Fixed foot of a floor-standing robot arm, 1,000 a year. Datum: floor level on the turning axis, x forward, mm.
- Floor: M24 bolts at (±275, ±375) and (±375, ±275); Ø20 pins at (±327, ±327).
- Turning reducer: face z 226, Ø150 pilot 8 deep; fifteen M16 from below on Ø320, in fives at 18° pitch about 60°, 180°, 300°; Ø12 pin at 120°. Ø116 cable way. Its case turns within radius 253, z 230 to 346.
- Tilting moment 26 kNm.
- Stop pin Ø34 slides ±80 in y at x −295, hung in a 47 × 110 × 13 shoe below z 330. A lug sweeps radius 326, z 238 to 292, and strikes it.
- Rear panel leans 11° from x −404; M6 at y ±160, 40, 178 and 316 up. Its sides, 361 apart: M6 22 forward, 70, 215 and 296 up.
- Cover at z 330: M8 at (−318, ±156), (−252, ±150). Ø12 stud at radius 272, 145°.
- Cable clamp below z 176: M8 at (−235, 12) and (−235, 108).
- Fork truck lifting; wet, dusty hall.

The tilting moment has to get from a Ø320 screw circle out to bolts 465 mm from the axis. The most loaded reducer screw sees 2 × 26 / (15 × 0.16) = 22 kN. The hub is therefore 42 mm thick, and the roof round it 24 mm, while the other walls are 15 mm.

Ductile iron, sand cast, gives this flared hollow shell in one piece with its tower. Four corner feet, 28 mm thick under the washers, are the only milled floor contact. Windows in the front and rear walls let the forks through.

The stop pin runs in a slot through both the tower's roof and the 24 mm deck below the lug. Slot ends at two heights take the blow, so the pin isn't held at one end only. The shoe has its own milled channel, 48 mm wide and 15 mm deep. Six small bosses stand 2 mm proud of the tower's flanks, so only they need milling to seat the panel's sides.

The part in CadQuery (millimetres):

```python
"""Base frame."""

import math
import cadquery as cq

LEAD_IN = 0.8
PITCH = {3: 0.5, 4: 0.7, 5: 0.8, 6: 1, 8: 1.25, 10: 1.5, 12: 1.75, 16: 2, 20: 2.5, 24: 3}
CLEARANCE = {3: 3.4, 4: 4.5, 5: 5.5, 6: 6.6, 8: 9, 10: 11, 12: 13.5, 16: 17.5, 24: 26}


def polar(radius, angle):
    return radius * math.cos(math.radians(angle)), radius * math.sin(math.radians(angle))


def groups_of(radius, middles, count, pitch):
    return [polar(radius, m + (k - (count - 1) / 2) * pitch) for m in middles for k in range(count)]


def corners_of(u, v):
    return [(a * u, b * v) for a, b in ((1, 1), (-1, 1), (-1, -1), (1, -1))]


def about(centre, points):
    return [(centre[0] + u, centre[1] + v) for u, v in points]


FOOTPRINT, FOOT_HEIGHT, BASE_TOP, BASE_WALL = 830, 28, 226, 15
BASE_FLANKS = [(0, 376, 0.66), (33, 410, 0.66), (90, 413, 0.17)]  # each flank: the way it looks, its distance at the floor, its lean
BASE_ROOF = [(215, 208), (420, 174)]
FORK_WINDOW = [(198, 84), (360, 84), (356, 156), (198, 166)]
FLOOR_BOLTS = [p for a, b in ((275, 375), (375, 275)) for p in corners_of(a, b)]
FLOOR_PINS = corners_of(327, 327)
TOWER_HALF, TOWER_TOP, TOWER_FOOT, TOWER_LEAN = 178, 330, -404, 11
LUG_SWEEP, SKIRT_SWEEP = 336, 257
DECK_UNDERSIDE = 176  # the deck under the lug's sweep ties the hub to the tower's flanks
HUB_THICK, HUB_PLATE = 42, 600  # the hub's flat underside runs out to the flanks, so that the roof round it is as thick as the deck
PANEL_SCREWS = [(z, y) for y in (-160, 160) for z in (40, 178, 316)]
PANEL_SIDE_SCREWS = [(22, z) for z in (70, 215, 296)]
PANEL_SEAT = TOWER_HALF + 2
PANEL_BOSS = 24
TOWER_SCREWS = [(x, side * y) for x, y in ((-318, 156), (-252, 150)) for side in (1, -1)]
TRAIL_X, TRAIL_TRAVEL, TRAIL_D = -295, 80, 34  # the trailing stop lets the turning axis, A1, pass a whole turn
SHOE_SIZE, CHANNEL_WIDTH, CHANNEL_FLOOR = (47, 110, 13), 48, TOWER_TOP - 15  # its shoe and the channel in which that runs
CHANNEL_HALF = TRAIL_TRAVEL + (SHOE_SIZE[1] - SHOE_SIZE[0]) / 2 + 2
A1_GAUGE_RADIUS = 272
A1_NOTCH_ANGLE = 145
A1_NOTCH, NOTCH_SHANK = polar(A1_GAUGE_RADIUS, A1_NOTCH_ANGLE), (12, 14)  # the A1 notch is a stud that reaches through the tower's cover
CLAMP_AT, CLAMP_HALF = (-235, 60, 134), (12, 58, 42)  # the harness clamp
CLAMP_TOP, CLAMP_SCREWS = CLAMP_AT[2] + CLAMP_HALF[2], [(0, 48), (0, -48)]
A1_OUTPUT_SCREWS = groups_of(160, (60, 180, 300), 5, 18)
A1_DOWELS = [polar(160, 120)]
A1_PILOT = 150


def rods(d, low, high, points=((0, 0),)):
    """Upright cylinders between two heights."""
    return cq.Workplane(origin=(0, 0, low)).pushPoints(list(points)).circle(d / 2).extrude(high - low)


def tapped(places, d, depth):
    """Tapped holes at the points of a workplane, which open along its normal."""
    core = (d - PITCH[d]) / 2
    deeper = depth + 2 * PITCH[d]
    hole = (
        cq.Workplane("XZ")
        .polyline([(0, 0), (d / 2, 0), (d / 2, -depth), (core, -depth), (core, -deeper), (0, -deeper - 0.6 * core)])
        .close()
        .revolve(360, (0, 0, 0), (0, 1, 0))
        .val()
    )
    return places.eachpoint(lambda at: hole.moved(at), True)


def on_panel(work):
    """Leans a shape with the tower's back."""
    return work.rotate((0, 0, 0), (0, 1, 0), TOWER_LEAN).translate((TOWER_FOOT, 0, 0))


def base_shell(inset, low):
    """The flared shell, or the room inside it."""
    flanks = [(a, d - inset * math.hypot(1, lean), lean) for a, d, lean in BASE_FLANKS]
    flanks += [(180 - a, d, lean) for a, d, lean in flanks[1::-1]]
    flanks += [(360 - a, d, lean) for a, d, lean in flanks[3:0:-1]]

    def outline(z):
        corners = []
        for (a, d, p), (b, e, q) in zip(flanks, [*flanks[1:], flanks[0]]):
            (ax, ay), (bx, by), d, e = polar(1, a), polar(1, b), d - p * z, e - q * z
            corners.append(((d * by - e * ay) / (ax * by - ay * bx), (ax * e - bx * d) / (ax * by - ay * bx), z))
        return cq.Wire.makePolygon(corners, close=True)

    roof = [(y, z - inset) for y, z in BASE_ROOF]
    roof = [(-y, z) for y, z in roof[::-1]] + roof + [(roof[1][0], -20), (-roof[1][0], -20)]
    under_roof = cq.Workplane("YZ", origin=(-420, 0, 0)).polyline(roof).close().extrude(840)
    shell = cq.Workplane(obj=cq.Solid.makeLoft([outline(low), outline(215)], True)).intersect(under_roof)
    return shell if inset else shell.edges("not <Z").fillet(20)


def tower(inset, low, high):
    slope, half = math.tan(math.radians(TOWER_LEAN)), TOWER_HALF - inset
    back = TOWER_FOOT + inset
    return (
        cq.Workplane("XZ", origin=(0, half, 0))
        .polyline([(back + slope * low, low), (back + slope * high, high), (-150, high), (-150, low)])
        .close()
        .extrude(2 * half)
    )


def notch(wall):
    return (
        cq.Workplane(origin=(206 - wall, 0, 102 - wall))
        .box(254 + wall, 168 + 2 * wall, 158 + wall, centered=(False, True, False))
        .edges()
        .fillet(14 + wall)
    )


room = (
    base_shell(BASE_WALL, -10)
    .union(tower(BASE_WALL, -10, DECK_UNDERSIDE))
    .cut(notch(BASE_WALL))
    .cut(rods(HUB_PLATE, BASE_TOP - HUB_THICK, BASE_TOP))
)

# tower, cleared for the sweep of the lug and the skirt
sweep = (
    cq.Workplane("XZ")
    .polyline([(0, 200), (LUG_SWEEP - 25, 200), (LUG_SWEEP, 226), (LUG_SWEEP, 298), (SKIRT_SWEEP, 298), (SKIRT_SWEEP, 340), (0, 340)])
    .close()
    .revolve(360, (0, 0, 0), (0, 1, 0))
    .edges(cq.selectors.RadiusNthSelector(-1))
    .fillet(14)
)
base = tower(0, 12, TOWER_TOP).faces("<X").edges("not |Y").fillet(8).cut(sweep)
for side in (1, -1):
    bosses = (
        cq.Workplane("XZ", origin=(0, -side * (TOWER_HALF - 5), 0))
        .pushPoints(PANEL_SIDE_SCREWS)
        .circle(PANEL_BOSS / 2)
        .extrude(side * (PANEL_SEAT - TOWER_HALF + 5))
    )
    base = base.union(on_panel(bosses))

# shell and hub
hub = (
    cq.Workplane("XZ")
    .polyline([(0, 195), (212, 195), (212, 204), (200, 212), (200, BASE_TOP), (0, BASE_TOP)])
    .close()
    .revolve(360, (0, 0, 0), (0, 1, 0))
)
base = base.union(base_shell(0, 12)).union(hub)

# feet
edge = FOOTPRINT / 2
corners = [(edge, 232), (edge, 302), (302, edge), (236, edge), (205, 395), (190, 330), (335, 170)]
foot = cq.Workplane().polyline(corners).close().extrude(FOOT_HEIGHT + 2)
for (x, y), radius in zip(corners, (20, 40, 40, 12)):
    foot = foot.edges(cq.selectors.NearestToPointSelector((x, y, (FOOT_HEIGHT + 2) / 2))).fillet(radius)
base = base.union(foot.mirror("YZ", union=True).mirror("XZ", union=True))

# room and openings
windows = (
    cq.Workplane("YZ", origin=(-400, 0, 0))
    .polyline(FORK_WINDOW)
    .close()
    .extrude(800)
    .edges("|X")
    .fillet(22)
    .mirror("XZ", union=True)
)
opening = cq.Workplane().box(60, 292, 134).edges("|X").fillet(15).translate((10, 0, 119))
trail_slot = (
    cq.Workplane(origin=(TRAIL_X, 0, DECK_UNDERSIDE))
    .slot2D(2 * (TRAIL_TRAVEL - 2) + TRAIL_D + 4, TRAIL_D + 4, 90)
    .extrude(340 - DECK_UNDERSIDE)
)
base = (
    base.cut(room)
    .cut(notch(0))
    .cut(rods(116, 150, 240))  # way of the harness
    .cut(windows)
    .cut(on_panel(opening))  # opening behind the panel
    .cut(trail_slot)  # the slots' ends in roof and floor take the blow of the stop
    .union(rods(24, CLAMP_TOP, 196, about(CLAMP_AT, CLAMP_SCREWS)))
)

# channel of the shoe and pilot of the A1 reducer
channel = (
    cq.Workplane(origin=(TRAIL_X, 0, CHANNEL_FLOOR))
    .slot2D(2 * CHANNEL_HALF + CHANNEL_WIDTH, CHANNEL_WIDTH, 90)
    .extrude(TOWER_TOP - CHANNEL_FLOOR)
)
pilot = (
    cq.Workplane("XZ", origin=(0, 0, BASE_TOP - 8))
    .polyline([(0, 0), (A1_PILOT / 2, 0), (A1_PILOT / 2, 8 - LEAD_IN), (A1_PILOT / 2 + LEAD_IN, 8), (0, 8)])
    .close()
    .revolve(360, (0, 0, 0), (0, 1, 0))
)
base = base.cut(channel).cut(pilot)

# plain holes
hub_underside = BASE_TOP - HUB_THICK
base = (
    base.cut(rods(CLEARANCE[24], 0, FOOT_HEIGHT, FLOOR_BOLTS))
    .cut(rods(50, FOOT_HEIGHT, FOOT_HEIGHT + 4, FLOOR_BOLTS))
    .cut(rods(20, 0, FOOT_HEIGHT + 2, FLOOR_PINS))
    .cut(rods(CLEARANCE[16], hub_underside, BASE_TOP, A1_OUTPUT_SCREWS))
    .cut(rods(26, hub_underside, hub_underside + 2, A1_OUTPUT_SCREWS))
    .cut(rods(12, hub_underside, BASE_TOP, A1_DOWELS))
    .cut(rods(NOTCH_SHANK[0], TOWER_TOP - NOTCH_SHANK[1] - 3.5, TOWER_TOP, [A1_NOTCH]))
)

# tapped holes
tower_places = cq.Workplane(origin=(0, 0, TOWER_TOP)).pushPoints(TOWER_SCREWS)
panel_places = cq.Workplane("ZY").pushPoints(PANEL_SCREWS)
right_places = cq.Workplane("XZ", origin=(0, -PANEL_SEAT, 0)).pushPoints(PANEL_SIDE_SCREWS)
left_places = cq.Workplane("ZX", origin=(0, PANEL_SEAT, 0)).pushPoints([(z, x) for x, z in PANEL_SIDE_SCREWS])
clamp_places = cq.Workplane(cq.Plane((0, 0, CLAMP_TOP), (1, 0, 0), (0, 0, -1))).pushPoints(
    [(x, -y) for x, y in about(CLAMP_AT, CLAMP_SCREWS)]
)
base = (
    base.cut(tapped(tower_places, 8, 16))
    .cut(on_panel(tapped(panel_places, 6, 10)))
    .cut(on_panel(tapped(right_places, 6, 10)))
    .cut(on_panel(tapped(left_places, 6, 10)))
    .cut(tapped(clamp_places, 8, 18))
)

result = base
```
